A moving carriage is driven by a lead screw that runs in a channel below it, and this bracket joins the screw's bronze nut to the carriage. From the screw's axis, the carriage's flat underside lies 16 mm above, the channel's floor 16 mm below and its walls 24 mm to each side. The nut is 18 mm across with a 24 mm flange on one side, and a coil spring 22.5 mm across presses on the opposite side with 24 N. Two inductive limit sensors, with 8 mm square heads and a range of 2.5 mm on all metals, aluminium too, stand on the floor 19.5 mm left of the axis, their tops 8 mm below it; the bracket must trip them as it passes. The screw pushes with up to 140 N either way. Yearly need: 150.

The push acts 16 mm below the carriage, so the bracket must not rock. I make it a block 26 mm wide and 16 mm thick along the screw. Two M4 screws from above sit in mid-thickness, 8 mm from the tipping edge. Each takes 140 x 16 / 8 / 2 = 140 N, which is little for M4.

The nut is pressed into an 18 mm bore, and an M4 set screw from below keeps it from turning. The 26 mm face is wide enough for the spring to sit on.

A flag 5 mm thick grows out of the left side and passes 1 mm above the sensors. It ends 22.5 mm from the axis, 1.5 mm short of the wall. Making it in one piece with the block saves a bracket and its adjustment. Its roots have 3.2 mm radii for the cutter. 6061 plate is milled, tapped in a jig and anodised.

The model, in FreeCAD:

```python
"""Y nut bracket. The flag on its left passes over the limit sensors.
The screw's axis runs along y at x = 0, z = 72; the block's mid-thickness is at y = 26."""

import FreeCAD as App
import Part
from FreeCAD import Vector


def grid(us, vs):
    return [(u, v) for u in us for v in vs]


GUIDE_H = 16
X_RAIL_Z = 28
Y_RAIL_Z = 72
CHANNEL_HALF = 24
X_CARRIAGE_Z = (X_RAIL_Z + GUIDE_H, 56)
Y_CARRIAGE_Z = (Y_RAIL_Z + GUIDE_H, 98)
SCREW_Z = 72
Y_NUT = 26
NUT_D = 18
NUT_BRACKET_T = 16
Y_NUT_SCREWS = grid((-9, 9), (Y_NUT,))
SENSOR_H = 8
SENSOR_GAP = 1


half, bottom, top, flag = NUT_BRACKET_T / 2, SCREW_Z - 14, Y_CARRIAGE_Z[0], X_CARRIAGE_Z[1] + SENSOR_H + SENSOR_GAP
bracket = Part.makeBox(26, NUT_BRACKET_T, top - bottom, Vector(-13, Y_NUT - half, bottom))
bracket = bracket.fuse(
    Part.makeBox(CHANNEL_HALF - 1.5, NUT_BRACKET_T, 5, Vector(1.5 - CHANNEL_HALF, Y_NUT - half, flag))
).removeSplitter()

# the two inner corners where the flag meets the block
inner = [
    e for e in bracket.Edges
    if abs(e.CenterOfMass.x + 13) < 0.01
    and abs(e.CenterOfMass.y - Y_NUT) < 0.01
    and bottom + 1 < e.CenterOfMass.z < top - 1
]
bracket = bracket.makeFillet(3.2, inner)

bores = [
    Part.makeCylinder(NUT_D / 2, NUT_BRACKET_T, Vector(0, Y_NUT - half, SCREW_Z), Vector(0, 1, 0)),
    Part.makeCylinder(2, SCREW_Z - bottom, Vector(0, Y_NUT, bottom)),
]
bores += [Part.makeCylinder(2, 9, Vector(x, y, top - 9)) for x, y in Y_NUT_SCREWS]
for bore in bores:
    bracket = bracket.cut(bore)

result = bracket
Part.show(result)
```
